Where two sheet-metal frame sections of a field rover are bolted face to face, the motor leads pass through both walls. A separator between the walls must keep the leads off the metal edges.

From the middle of the joint's top edge, x across and z up:
- The wall to be covered is 120 mm wide and 38 mm high, with lower corners of 8 mm radius.
- The gap between the walls is 2 mm.
- Two M4 bolts with lock nuts clamp the joint at x = ±52, z = -17.
- Pivot screw heads and flanges, up to 8 mm across, turn at x = ±30, z = -27.
- The leads' holes in both walls are 16 mm, at x = 0, z = -16. Plugs must pass too and need 13 mm.
- Mud, dew and vibration.
- 2,000 a year.

The leads need an edge that will not cut them, so the plate is plastic and its middle hole is smaller than the metal ones. At 14 mm it stands 1 mm proud of both walls all round and still passes the plugs.

Acetal is smooth, takes up little water and cuts cleanly from 2 mm sheet, the thickness of the gap. Laser cutting needs no tool for so plain an outline.

The plate follows the wall's full outline, which keeps the walls evenly apart. The bolts press only on a ring some 10 mm across round each hole, about 63 mm². At 1 N m an M4 bolt pulls about 1,250 N, which is 20 MPa there. Under lasting load acetal loses about half its stiffness in 1,000 hours, and the bolts some 40% of their pull, even with so thin a plate. So they are tightened to 1 N m only, beyond the drag of their lock nuts, and once more after a day. The lock nuts keep them from shaking loose. The bolt holes are 4.5 mm. Those round the pivots are 10 mm, so heads and flanges turn 1 mm clear of the plastic.

The model, in CadQuery:

```python
"""Joint plate, drawn flat: x runs across, y is the brief's z with 0 at the top edge, and the thickness lies along z."""

import cadquery as cq

SHEET = 2
GRID = 10
CHASSIS_W = 120
DECK_Z = 130
SPACER_L = 25
BASKET_Z = DECK_Z - SHEET - SPACER_L  # the joint's top edge, above the ground like the holes' heights
BASKET_H = 38
BASKET_CORNER = 8
PIVOT_X = 30
PIVOT_Z = 76
PIVOT_ROOM = 10
WALL_ROWS = [PIVOT_Z + k * GRID for k in range(3)]
JOINT_X, JOINT_Z, JOINT_HOLE = 52, WALL_ROWS[1], 4.5
TRUNK_Z = 87
TRUNK_GUARD = 14


def sized(points, d):
    return [(x, y, d) for x, y in points]


PIVOTS = [(s * PIVOT_X, PIVOT_Z) for s in (1, -1)]
JOINT_HOLES = [(s * JOINT_X, JOINT_Z, JOINT_HOLE) for s in (1, -1)]
JOINT_PLATE_HOLES = [*sized(PIVOTS, PIVOT_ROOM), *JOINT_HOLES, (0, TRUNK_Z, TRUNK_GUARD)]


def discs(holes, less=0):
    """A sketch of the holes, their second coordinate counted from less."""
    sketch = cq.Workplane("XY")
    for x, y, d in holes:
        sketch = sketch.moveTo(x, y - less).circle(d / 2)
    return sketch


plate = (
    cq.Workplane("XY")
    .moveTo(0, -BASKET_H / 2)
    .rect(CHASSIS_W, BASKET_H)
    .extrude(SHEET)
    .edges("|Z and <Y")
    .fillet(BASKET_CORNER)
    .cut(discs(JOINT_PLATE_HOLES, less=BASKET_Z).extrude(SHEET))
)

result = plate
```
